Middle storey of a folding camera drone under 250 g; 30,000 a year. Millimetres: x from the centreline, y toward the tail, z from the ground.
- Meets the bottom shell at z 33 (nose), 25.3 (front hinges), 20.25 (from y -4 back); the top shell at z 40.3 (nose, tail) to 50.4.
- Clamped between pillars ending at z 38 and bosses starting at 38.9, at (±23.8, -66) and (±26.6, 59); 1.7 screws.
- Steadies hollow arm posts, 6.55 outside and 4.25 inside, at (±42, -30.5), top z 39.4, and (±42, 32.5), top 21.7. A 2 mm screw rises in each from a seat at z 35.6 and 17.9.
- Keeps each arm down on its post, through a 0.3 mm shim 9.4 across on the arm's top (z 37.4 front, 19.7 rear).
- Stops each arm's 110° sector (radius 5 to 7.5, 3 high on the arm's top) at both ends of 125°; 1.1 N m.
- Carries boards on 1.4 screws: z 41 at (±16.8, -42.8 and 14.8), pressed by a thumb at y -30; z 43 at (±12, 49).
- Holds down the battery (top z 24.15) and 4 mm camera trunnions (y -69.3, z 18.8, x ±11.2).
- Squeezes the servo's foam pad by 0.6 (free top z 24.9, centre y -48.3) and keeps the battery plug down (top z 17.55, y -10.3 to -5.3), both on the centreline.
- Wires pass upward.

One ABS moulding does all of this, because deck, hinge caps and hold-downs can all be drawn along z. The deck fills the clamped gap, so it is 0.9 mm thick at z 38. Windows in it save mass and let the wires up.

Over each post stands a domed lug. A 4 mm boss drops inside the hollow post to the screw's seat, and a ring with a bore of about 6.7 mm takes the post's outside, so the post is held at its top as well as its foot. Stop ribs about 1.6 mm thick stand in the lug where the sector arrives.

From the deck hang two rails, 0.25 mm above the battery and ramped to lead its nose down, and a finger over each trunnion. A cross beam 6.5 mm deep under the front board screws takes the thumb. Ribs have 0.6° of draft; the arm gaps, where the mould halves shut on each other, lean 3°.

The part in FreeCAD (millimetres):

```python
"""Frame."""

import FreeCAD as App
import Part
from FreeCAD import Vector
import math

WALL = 0.9  # the thinnest that ABS fills, for a take-off mass under 250 g
RIB = 0.9  # at its tip
DRAFT, RIB_DRAFT = 1.0, 0.6
SHUT = 3  # lean of an opening's edge where the mould's halves shut on each other
LEAD_IN = 0.3
COVE = WALL / 2
ROOT_COVE = 0.3
BLUNT = 25  # faces that turn by less need no radius
SMALL, SCREW, LARGE = 1.4, 1.7, 2.0  # thread-forming screws
PILOT = {SMALL: 1.1, SCREW: 1.35, LARGE: 1.6}
CLEAR = {SMALL: 1.6, SCREW: 1.9, LARGE: 2.2}
BOSS = {SMALL: 3, SCREW: 3.5, LARGE: 4}
PIVOT_X = 42
PIVOT_Y = {"front": -30.5, "rear": 32.5}
ARM_Z = {"front": 31.6, "rear": 13.9}
ARM_ANGLE = {"front": -38, "rear": 37}  # open, from the cross axis
FOLD = {"front": 125, "rear": -125}
ARM_TOP = 5.8
ARM_ROOT_DEPTH = 6.3
JOURNAL_D = 6.6
PIN_END = 4
SHIM_D, SHIM, HINGE_FLOAT = 9.4, 0.3, 0.25
STOP_SPAN = 110
STOP_RIB = 1.6
BELLY, DECK = 4, 38
HULL_PLAN = [(0, -92.8, 4), (28.7, -82, 3), (33.1, -41, 0), (33.1, -21, 0), (30.3, -18, 0), (30.3, 52, 0), (31.8, 57, 0), (31.8, 73, 6), (0, 74.5, 60)]
HULL_LEAN = 1.5
LUG_TIP, LUG_WIDTH, LUG_CORNER, LUG_HEIGHT, LUG_ROUND, LUG_GAP = 51.3, 18.4, 6, 5, 2.4, SHIM + HINGE_FLOAT
PILLAR_X, PILLAR_TOP, GUARD_X = 33.1, 27, 37.4
PILLAR_EDGE = {"front": 33.8, "rear": 33.5}  # where the wall beside the folded arm meets its lug
BEAD_X, BEAD_TOP = 34.8, 44.2  # the step at the root of each front lug
FRONT_SEAM, REAR_SEAM, NOSE_SEAM = ARM_Z["front"] - ARM_ROOT_DEPTH, ARM_Z["rear"] + ARM_TOP + LUG_GAP, 33
LOWER_SEAM = [(-110, NOSE_SEAM), (-80, NOSE_SEAM), (-64, 35), (-45, FRONT_SEAM), (-16, FRONT_SEAM), (-4, REAR_SEAM), (90, REAR_SEAM)]
UPPER_SEAM = [(-110, 40.3), (-80, 40.3), (-60, 43.4), (-41, 44.2), (-22, 47.4), (-17, 50.4), (55, 49.6), (62, 40.3), (90, 40.3)]
BROW_NOTCH = (15.5, 12.7, 37.4)  # half width below and above, top
CHIN_Y = -81
CAMERA_SLOT = (10.7, -58.6, 26)  # half width, rear end, top
SHELL_SCREWS = [(23.8, -66), (26.6, 59)]
DECK_WINDOWS = [(-9.6, 9.6, -78, -54), (-11, 11, -40, -12), (-11, 11, -4, 15), (-26.5, 26.5, 17.5, 47), (-23.5, 23.5, 51, 70.5)]
SIDE_WINDOWS = [(13.8, 27.4, -40, -12), (13.8, 27.4, -8.5, 12.3), (7, 28, -62, -45.5), (13.2, 26, -78.5, -70)]
RAIL_X = 12.4  # of the frame's ribs, which carry the board and hold the battery down
CAMERA_Y = -69.3
CAMERA_Z = 18.8
TRUNNION_D = 4
TRUNNION_PLAY = 0.08
TILT_MODULE = 0.5
TILT_TEETH = 34
SERVO_Y = CAMERA_Y + TILT_MODULE * TILT_TEETH
SERVO_LENGTH = 16.2
SERVO_WIDTH = 8.2
SERVO_MIDDLE = SERVO_Y + (SERVO_LENGTH - SERVO_WIDTH) / 2
SERVO_PAD, SERVO_SQUEEZE = (12, 9, 2), 0.6  # foam, through which the frame presses the servo into its cradle
PACK_FRONT = -5
PACK_WIDTH = 36.8
PACK_HEIGHT = 19.2
PACK_PLAY = 0.25
PACK_Z = BELLY + WALL + 0.05
PACK_SPLIT, PACK_TOP = PACK_Z + PACK_HEIGHT / 2, PACK_Z + PACK_HEIGHT
SOCKET = (12, 6)
PLUG_DEPTH = 5
PLUG_Y = PACK_FRONT - 0.3  # the pack stops on the shell, short of the plug's face
BOARD_Y = -14
BOARD_Z = 41
BOARD_SCREWS = [(side * 16.8, BOARD_Y + end * 28.8) for side in (1, -1) for end in (1, -1)]
GPS_Y = 49
GPS_Z = 43
GPS_SCREW = 12


def slope(degrees):
    return math.tan(math.radians(degrees))


def rect(x0, x1, y0, y1, r=0, r1=None):
    """Corners (x, y, radius) of a rectangle; r1 is the radius at x1 if it differs."""
    r1 = r if r1 is None else r1
    return [(x0, y0, r), (x1, y0, r1), (x1, y1, r1), (x0, y1, r)]


def whole(half):
    """A plan from its left half."""
    return half + [(-x, y, r) for x, y, r in half[::-1] if x]


def both(*solids):
    """These and their twins on the right."""
    return [*solids, *(s.mirror(Vector(0, 0, 0), Vector(1, 0, 0)) for s in solids)]


def clean(shape):
    """The shape with the faces and edges merged that run on in each other."""
    merger = Part.ShapeUpgrade.UnifySameDomain(shape, True, True, True)
    merger.build()
    return merger.shape()


def outline(corners, z, inset=0.0):
    """The closed line at height z through rounded corners, anticlockwise, moved in by inset."""
    points = [Vector(x, y, z) for x, y, _ in corners]
    ways = [(b - a).normalize() for a, b in zip(points, points[1:] + points[:1])]
    bends, edges = [], []
    for k, (point, (_, _, r)) in enumerate(zip(points, corners)):
        a, b = ways[k - 1], ways[k]
        half = math.atan2(a.cross(b).z, a.dot(b)) / 2
        inward = Vector(-(a + b).y, (a + b).x, 0).normalize()
        corner = point + inward * (inset / math.cos(half))
        r = r and max(r - inset * math.copysign(1, half), 0.3)
        reach = r * math.tan(abs(half))
        bends.append((corner - a * reach, corner + inward * math.copysign(r / math.cos(half) - r, half), corner + b * reach))
    for bend, following in zip(bends, bends[1:] + bends[:1]):
        if (bend[0] - bend[2]).Length > 1e-6:
            edges.append(Part.Arc(*bend).toShape())
        if (bend[2] - following[0]).Length > 1e-6:
            edges.append(Part.LineSegment(bend[2], following[0]).toShape())
    return Part.Wire(edges)


def inside(profile, wall):
    """A cup's profile (z, inset) from rim to floor, moved in by wall; it runs 1 past the rim."""
    if not wall:
        return profile
    way = math.copysign(1, profile[-1][0] - profile[0][0])
    leans = [math.atan2(b[1] - a[1], abs(b[0] - a[0])) for a, b in zip(profile, profile[1:])] + [math.pi / 2]
    moved = [(profile[0][0] - way, profile[0][1] + wall / math.cos(leans[0]) - math.tan(leans[0]))]
    for (z, inset), p, q in zip(profile[1:], leans, leans[1:]):
        mitre = wall / math.cos((q - p) / 2)
        moved.append((z - way * mitre * math.sin((p + q) / 2), inset + mitre * math.cos((p + q) / 2)))
    if (moved[-1][0] - moved[-2][0]) * way < 0.1:
        moved[-2:] = [(moved[-1][0], moved[-2][1])]
    return moved


def skin(corners, profile, wall=0.0):
    """A body on that plan with that profile, or the room inside its wall."""
    return Part.makeLoft([outline(corners, z, inset) for z, inset in inside(profile, wall)], True, True)


def cup(rim, floor, *edge, draft=DRAFT):
    """A drafted profile from rim to floor; edge: (short of the floor, inset) for each break of its rounded edge."""
    way = math.copysign(1, floor - rim)
    lean = (abs(floor - rim) - edge[0][0]) * slope(draft)
    return [(rim, 0), *((floor - way * short, lean + inset) for short, inset in edge)]


def end_edges(body, way):
    """The edges round the upper end of a body or, with way -1, the lower one."""
    end = max(way * v.Z for v in body.Vertexes)
    return [edge for edge in body.Edges if all(way * v.Z > end - 1e-5 for v in edge.Vertexes)]


def dome(corners, rim, floor, radius, wall=0.0, draft=DRAFT):
    """A drafted cup on that plan with a rounded edge, or the room inside its wall."""
    body = skin(corners, cup(rim, floor, (0, 0), draft=draft), wall)
    return body.makeFillet(radius - wall, end_edges(body, 1 if floor > rim else -1))


def rib(corners, tip, root, draft=RIB_DRAFT):
    """A rib or pocket with that plan at its tip, growing toward its root."""
    return skin(corners, [(tip, 0), (root, -abs(root - tip) * slope(draft))])


def post(x, y, tip, root, d, draft=RIB_DRAFT, lead=0.0):
    """A boss or cored hole, d across at its tip; lead chamfers the tip or, if negative, flares the root."""
    way, grown = math.copysign(1, root - tip), d / 2 + abs(root - tip) * slope(draft)
    start = [(d / 2 - lead, tip), (d / 2, tip + way * lead)] if lead > 0 else [(d / 2, tip)]
    end = [(grown, root + way * lead), (grown - lead, root)] if lead < 0 else [(grown, root)]
    section = Part.makePolygon([Vector(x + r, y, z) for r, z in [(0, tip), *start, *end, (0, root), (0, tip)]])
    return Part.Face(section).revolve(Vector(x, y, 0), Vector(0, 0, 1), 360)


def pilot(x, y, mouth, bottom, screw):
    """The blind hole of a thread-forming screw, with its lead-in; a deep one is drafted."""
    depth = abs(mouth - bottom)
    draft = RIB_DRAFT if depth > 5 else 0
    return post(x, y, bottom, mouth, PILOT[screw] - 2 * (depth - 2 * screw) * slope(draft), draft, -0.2)


def across(points, x0=-70, x1=70):
    """A side view (y, z), drawn out from x0 to x1."""
    return Part.Face(Part.makePolygon([Vector(x0, y, z) for y, z in points + points[:1]])).extrude(Vector(x1 - x0, 0, 0))


def beside(seam, z):
    """All between a seam and the height z."""
    return across([*seam, (seam[-1][0], z), (seam[0][0], z)])


def joined(first, *others):
    return clean(first.fuse(list(others))).Solids[0]


def middle(edge):
    """The parameter halfway along an edge."""
    return edge.getParameterByLength(edge.Length / 2)


def sharp_edges(part, way=-1):
    """The edges along which two faces of part meet in an inside corner or, with way 1, an outside one."""
    sides = {}
    for face in part.Faces:
        for edge in face.Edges:
            sides.setdefault(edge.hashCode(), []).append((face, edge))
    sharp = []
    for side in sides.values():
        for k, (face, edge) in enumerate(side):
            for other, twin in side[k + 1:]:
                if not edge.isSame(twin):
                    continue
                u = middle(edge)
                point, along = edge.valueAt(u), edge.tangentAt(u)
                if edge.Orientation == "Reversed":
                    along = along * -1
                a, b = (f.normalAt(*f.Surface.parameter(point)) for f in (face, other))
                if math.degrees(a.getAngle(b)) > BLUNT and way * a.cross(b).dot(along) > 0:
                    sharp.append(edge)
    return sharp


def roots(part, *parents):
    """The inside corners of part in which the solids that it was joined from meet."""
    old = []
    for edge in (edge for parent in parents for edge in parent.Edges if not edge.Degenerated):
        box = edge.BoundBox
        box.enlarge(0.01)
        old.append((box, edge))

    def is_new(edge):
        first, last = edge.ParameterRange
        for share in (0.31, 0.67):
            point = edge.valueAt(first + share * (last - first))
            vertex = Part.Vertex(point)
            if any(box.isInside(point) and vertex.distToShape(other)[0] < 1e-3 for box, other in old):
                return False
        return True

    return [edge for edge in sharp_edges(part) if is_new(edge)]


def with_features(part, features, radius):
    """The moulding with these features, rounded where they meet it."""
    grown = clean(part.fuse(features))
    return clean(grown.makeFillet(radius, roots(grown, part, *features)))


def rounded(room, rim, radius=COVE):
    """A room with its edges rounded, but for those of its open end (rim: 1 above, -1 below): they are the inside corners of the walls round it."""
    end = end_edges(room, rim)
    return room.makeFillet(radius, [edge for edge in sharp_edges(room, 1) if not any(edge.isSame(e) for e in end)])


def hull(top, wall=0.0):
    """The leaning side walls of frame and top shell, up to top."""
    return skin(whole(HULL_PLAN), [(z, wall + (z - REAR_SEAM) * slope(HULL_LEAN)) for z in (REAR_SEAM - 2, top)])


def lug_plan(level, tip=LUG_TIP, corner=LUG_CORNER):
    return rect(24, tip, PIVOT_Y[level] - LUG_WIDTH / 2, PIVOT_Y[level] + LUG_WIDTH / 2, 0, corner)


def arm_gap(level, tip, root):
    """The opening in a shoulder in which the arm swings; a guard wall stays on the side where it stands open."""
    y, way, half = PIVOT_Y[level], math.copysign(1, FOLD[level]), LUG_WIDTH / 2
    plans = []
    for z in (tip, root):
        draft, lean = (abs(z - tip) * slope(angle) for angle in (RIB_DRAFT, SHUT))
        room, side, guard, pillar_edge, end = half - WALL - 0.25 + draft, half + 1 + lean, GUARD_X - lean, PILLAR_EDGE[level] - lean, LUG_TIP + 1 + lean
        corners = [(29 - draft, -room), (guard, -room), (guard, -side), (end, -side), (end, side), (pillar_edge, side), (pillar_edge, room), (29 - draft, room)]
        plans.append(outline([(x, y + way * v, 0) for x, v in corners[::int(way)]], z))
    return Part.makeLoft(plans, True, True)


def upper_rim(level):
    return ARM_Z[level] + ARM_TOP + LUG_GAP


def upper_lug(level, wall=0.0):
    return dome(lug_plan(level), REAR_SEAM - 1, upper_rim(level) + LUG_HEIGHT, LUG_ROUND, wall)


def hinge_stops(level, lug, start, tip, root):
    """The ribs in a lug that an arm's sector meets, open and folded."""
    past, stops = math.copysign(1, FOLD[level]), []
    for angle, way in ((ARM_ANGLE[level], -past), (ARM_ANGLE[level] + FOLD[level], past)):
        stop = rib(rect(start, LUG_WIDTH / 2, *sorted((way * 0.04, way * STOP_RIB))), tip, root)
        stop = stop.rotated(Vector(0, 0, 0), Vector(0, 0, 1), angle + way * STOP_SPAN / 2).translated(Vector(PIVOT_X, PIVOT_Y[level], 0))
        stops.append(clean(stop.common(lug(level, WALL / 2))).Solids[0])
    return stops


def lugged_hull(wall=0.0):
    """The frame's hull with its upper lugs, or the room under its deck."""
    lugs = [upper_lug(level, wall) for level in PIVOT_Y]
    if wall:  # the side wall runs on above the deck, behind the front lug
        lugs[0] = clean(lugs[0].cut(rib(rect(20, 31.5 + wall, -50, -10), DECK + WALL - wall, 50)))
    return joined(hull(DECK + WALL - wall if wall else 55, wall), *both(*lugs))


def pillar(wall=0.0):
    """The step at the root of a rear lug."""
    return skin(lug_plan("rear", PILLAR_X, 0), cup(REAR_SEAM - 1, PILLAR_TOP, (1.5, 0), (0, 1.5)), wall)


def frame_body(wall=0.0):
    return joined(lugged_hull(wall), *both(pillar(wall)))


def frame_rooms():
    """The rooms under the deck, on each side of the wall behind the brow."""
    bulkhead = skin(rect(-35, 35, CHIN_Y + 0.2, CHIN_Y + 0.2 + RIB), [(z, (NOSE_SEAM - z) * slope(RIB_DRAFT)) for z in (REAR_SEAM - 5, DECK + 1)])
    return [rounded(room, -1) for room in (*clean(lugged_hull(WALL).cut(bulkhead)).Solids, *both(pillar(WALL)))]


def frame_tub():
    """The room above the deck."""
    lean = WALL + (UPPER_SEAM[5][1] - REAR_SEAM) * slope(HULL_LEAN)
    return rounded(skin(whole(HULL_PLAN), [(DECK + WALL, lean + 0.12), (56, lean - 0.06)]), 1)


def frame_notches():
    """Openings in the frame's lower edge: the arms' gaps, the brow and the battery's door."""
    below, above, top = BROW_NOTCH
    brow = Part.makeLoft([outline(rect(-x, x, y, CHIN_Y - 1), z) for x, y, z in ((below + 0.5, -97, NOSE_SEAM - 1), (above, -96, top))], True, True)
    door = rib(rect(-PACK_WIDTH / 2 - PACK_PLAY, PACK_WIDTH / 2 + PACK_PLAY, 66, 77), PACK_TOP + PACK_PLAY, REAR_SEAM - 1, SHUT)
    return [*both(arm_gap("front", upper_rim("front"), FRONT_SEAM - 1)), brow, door]


def frame_hangers():
    half, _, _ = CAMERA_SLOT
    top, rail = DECK + WALL / 2, rect(RAIL_X - RIB / 2, RAIL_X + RIB / 2, PACK_FRONT + 1, 17)
    ramp = across([(PACK_FRONT, 0), (4, 0), (4, PACK_TOP + PACK_PLAY), (16.5, DECK - 1), (16.5, 50), (PACK_FRONT, 50)])
    hangers = both(rib(rect(half + 0.1, half + 0.1 + RIB, CAMERA_Y - 1.8, CAMERA_Y + 1.8), CAMERA_Z + TRUNNION_D / 2 + TRUNNION_PLAY, top),  # fingers on the trunnions
                   clean(rib(rail, PACK_TOP + PACK_PLAY, top).common(ramp)).Solids[0])  # rails that lead the battery's nose down
    hangers += both(rib(rect(3.6, 3.6 + RIB, SERVO_MIDDLE - 3.5, SERVO_MIDDLE + 3.5), CAMERA_Z + SERVO_WIDTH / 2 + SERVO_PAD[2] - SERVO_SQUEEZE, top))  # on the servo's pad
    hangers += [rib(rect(-RIB / 2, RIB / 2, PLUG_Y - PLUG_DEPTH, PLUG_Y - 0.6), PACK_SPLIT + SOCKET[1] / 2 + 0.1, top)]  # on the battery plug
    beam_y = min(y for _, y in BOARD_SCREWS)
    hangers += [rib(rect(-31.9, 31.9, beam_y - RIB / 2, beam_y + RIB / 2), DECK - 6.5, top)]  # beam that bears a thumb on the button
    hangers += [rib(rect(-29.5, 29.5, GPS_Y - RIB / 2, GPS_Y + RIB / 2), DECK - 2, top)]  # beam under the GPS module
    for level, y in PIVOT_Y.items():
        ceiling, rim = upper_rim(level) + LUG_HEIGHT - WALL / 2, upper_rim(level)
        socket = clean(post(PIVOT_X, y, rim, ceiling, SHIM_D - 0.2).cut(post(PIVOT_X, y, ceiling + 1, rim, JOURNAL_D + 0.05, lead=-LEAD_IN))).Solids[0]  # it takes the post's end
        hangers += both(post(PIVOT_X, y, ARM_Z[level] + PIN_END, ceiling, BOSS[LARGE], lead=LEAD_IN), socket)
    return hangers


def make_frame():
    frame = frame_body()
    corners = []
    for edge in sharp_edges(frame):
        center = edge.valueAt(middle(edge))
        if center.y < 0 or abs(center.x) < PILLAR_X - 1:
            corners.append(edge)
    frame = clean(frame.makeFillet(ROOT_COVE, corners))
    frame = clean(frame.cut([*frame_rooms(), frame_tub(), beside(LOWER_SEAM, 0), beside(UPPER_SEAM, 70)]))
    frame = clean(frame.cut(frame_notches()))
    # lightening windows and ways for the wires
    windows = [Part.Face(outline(rect(x0, x1, y0, y1, 1.5), DECK)).extrude(Vector(0, 0, WALL))
               for x0, x1, y0, y1 in DECK_WINDOWS + SIDE_WINDOWS + [(-x1, -x0, y0, y1) for x0, x1, y0, y1 in SIDE_WINDOWS]]
    windows += [Part.makeCylinder(CLEAR[SCREW] / 2, WALL, Vector(side * x, y, DECK)) for x, y in SHELL_SCREWS for side in (1, -1)]
    frame = clean(frame.cut(windows))
    for level in PIVOT_Y:
        stops = both(*hinge_stops(level, upper_lug, SHIM_D / 2 - 0.6, upper_rim(level), upper_rim(level) + LUG_HEIGHT + WALL / 2))
        frame = with_features(frame, stops, COVE)
    frame = with_features(frame, frame_hangers(), ROOT_COVE)
    bead = dome(rect(28, BEAD_X, PIVOT_Y["front"] - LUG_WIDTH / 2 + 2, PIVOT_Y["front"] + LUG_WIDTH / 2 - 0.6, 1.5), BEAD_TOP - 1.6, BEAD_TOP, 1)
    frame = clean(frame.fuse(both(clean(bead.cut(hull(55, WALL / 2))).Solids[0])))
    rails = both(rib(rect(RAIL_X - RIB / 2, RAIL_X + RIB / 2, -38.5, 7), BOARD_Z, DECK + WALL / 2))  # under the board's button and upright sockets
    frame = with_features(frame, rails, ROOT_COVE)
    seats = [(x, y, BOARD_Z) for x, y in BOARD_SCREWS] + [(side * GPS_SCREW, GPS_Y, GPS_Z) for side in (1, -1)]
    frame = with_features(frame, [post(x, y, z, min(z - 4.7, DECK), BOSS[SMALL], 0) for x, y, z in seats], ROOT_COVE)
    frame = clean(frame.cut([pilot(x, y, z, z - 3.8, SMALL) for x, y, z in seats]))
    for level, y in PIVOT_Y.items():
        frame = clean(frame.cut(both(pilot(PIVOT_X, y, ARM_Z[level] + PIN_END, upper_rim(level) + LUG_HEIGHT - WALL, LARGE))))
    return frame


result = make_frame()
Part.show(result)
```
